Two proximity switches tell a lathe whether its turret is locked. Your part holds them over a flag on a sliding rod.

Work from the rod's axis and the flat casing face that it comes out of.
- Rod: 8 mm, with a 14 mm lip seal flush in the casing face; the seal must not creep out.
- Threads in the face: two M5, 19 mm below the rod and 5 mm either side.
- Flag: 20 mm across. The switches point down at it with a 0.8 mm gap, centred 27.3 and 51.7 mm from the face. Each needs a few millimetres of adjustment along the rod.
- Switches: M8 × 1 barrels, each held by two nuts, 13 mm across flats and 4 mm high. Leave 4 mm between the sensing face and the lower nut.
- Room: 13 mm either side of the rod, 30 mm below it.

Clean and dry, with machine vibration. 200 pieces a year.

One bend is enough: a foot on the casing and a shelf along the rod. The part is laser cut from 3 mm DC01, folded and zinc plated, which needs no tooling at 200 a year.

The shelf's underside follows from the switch: 10 flag radius + 0.8 gap + 4 clear + 4 nut = 18.8 above the rod. It reaches 65.7 from the face, 14 beyond the rear switch.

Each switch stands in a slot 8.5 wide with 5 of travel, so it can be set along the rod; its nuts set the gap. Between the slots 10.9 of metal remains.

The foot is 22 wide, inside the room given, and ends 26 below the rod. Its 9 hole clears the rod by 0.5 a side and covers the rim of the 14 seal, so the foot also keeps the seal in.

CAD program (build123d, mm):

```python
"""Switch bracket. Origin: the signal rod, in the casing's rear face; y points down, z out of the casing.
Sizes in _Y and _YS are places along the rod, from the tool disc's front face."""

from build123d import *

CLEAR = {3: 3.4, 4: 4.5, 5: 5.5, 6: 6.6, 8: 9, 10: 11}
STROKE = 5
CASING_END_Y = 518
ROD_D = 8
FLAG_D, FLAG_L, FLAG_Y, SWITCH_GAP, BRACKET_T = 20, 20, 545, 0.8, 3
SWITCH_LAP, SWITCH_SLOT = 0.3, (5, 8.5)  # each switch trips this far from its end of the stroke, and is set in a slot: travel, width
BRACKET_W, BRACKET_SCREWS = 22, [(-5, 19), (5, 19)]  # from the rod
SWITCH_Z = FLAG_D / 2 + SWITCH_GAP  # above the rod
SWITCH_YS = (FLAG_Y + SWITCH_LAP, FLAG_Y + FLAG_L + STROKE - SWITCH_LAP)  # locked, released
FLIP = Rot(180, 0, 0)


def turned(*rows, mode=Mode.ADD):
    """Revolves a closed half section of (diameter, z) about z; a third number chamfers that corner, or rounds it if negative."""
    at, edges, points = [Vector(row[0] / 2, row[1]) for row in rows], [sum(row[2:]) for row in rows], []
    for k, edge in enumerate(edges):
        points += [at[k] + (at[n % len(at)] - at[k]).normalized() * edge for n in (k - 1, k + 1)] if edge > 0 else [at[k]]
    with BuildSketch(Plane.XZ) as half:
        Polygon(*points, align=None)
        for corner, edge in zip(at, edges):
            if edge < 0:
                fillet(half.vertices().sort_by_distance(corner)[0], -edge)
    return revolve(half.sketch, Axis.Z, mode=mode)


def drill(places, *steps, point=True):
    """Stepped holes of (diameter, depth); the last step ends in the drill's point."""
    rows, top = [(0, 0)], 0
    for d, depth in steps:
        rows, top = rows + [(d, -top), (d, -depth)], depth
    tool = turned(*rows, (0, -top - 0.3 * steps[-1][0] * point), mode=Mode.PRIVATE)
    add([place * tool for place in places], mode=Mode.SUBTRACT)


def bore(places, *steps):
    drill(places, *steps, point=False)


def oblong(x0, x1, z0, z1):
    return [(x0, z0), (x1, z0), (x1, z1), (x0, z1)]


def flange(a, b, height, t, up=1, lap=0):
    """Folds a flange, radius t, from the edge a to b of a sheet that lies on z = 0 to its left; lap lengthens its flat to close a corner."""
    along = Vector(*b) - Vector(*a)
    way = along.normalized()
    plane = Plane((*a, 0 if up > 0 else t), x_dir=(way.Y, -way.X, 0), z_dir=-up * way)
    with BuildSketch(plane) as bend:
        with Locations((0, 2 * t)):
            Circle(2 * t)
            Circle(t, mode=Mode.SUBTRACT)
        Rectangle(2 * t, 2 * t, align=Align.MIN, mode=Mode.INTERSECT)
    extrude(bend.sketch, along.length, dir=way)
    with BuildSketch(plane.offset(up * lap)) as flat:
        Polygon(*oblong(t, 2 * t, 2 * t, height), align=None)
    extrude(flat.sketch, along.length + 2 * lap, dir=way)


bend = -(SWITCH_Z + 8 - BRACKET_T)
with BuildPart() as bracket:
    with BuildSketch():
        Polygon(*oblong(-BRACKET_W / 2, BRACKET_W / 2, bend, 26), align=None)
    extrude(amount=BRACKET_T)
    flange((-BRACKET_W / 2, bend), (BRACKET_W / 2, bend), SWITCH_YS[1] + 14 - CASING_END_Y, BRACKET_T)
    bore([FLIP], (ROD_D + 1, BRACKET_T))
    bore([Pos(*at, BRACKET_T) for at in BRACKET_SCREWS], (CLEAR[5], BRACKET_T))
    with BuildSketch(Plane.XZ.offset(-bend)):  # sensor M8
        with Locations(*[(0, y - CASING_END_Y) for y in SWITCH_YS]):
            SlotCenterToCenter(*SWITCH_SLOT, rotation=90)
    extrude(amount=3 * BRACKET_T, mode=Mode.SUBTRACT)

result = bracket.part
```
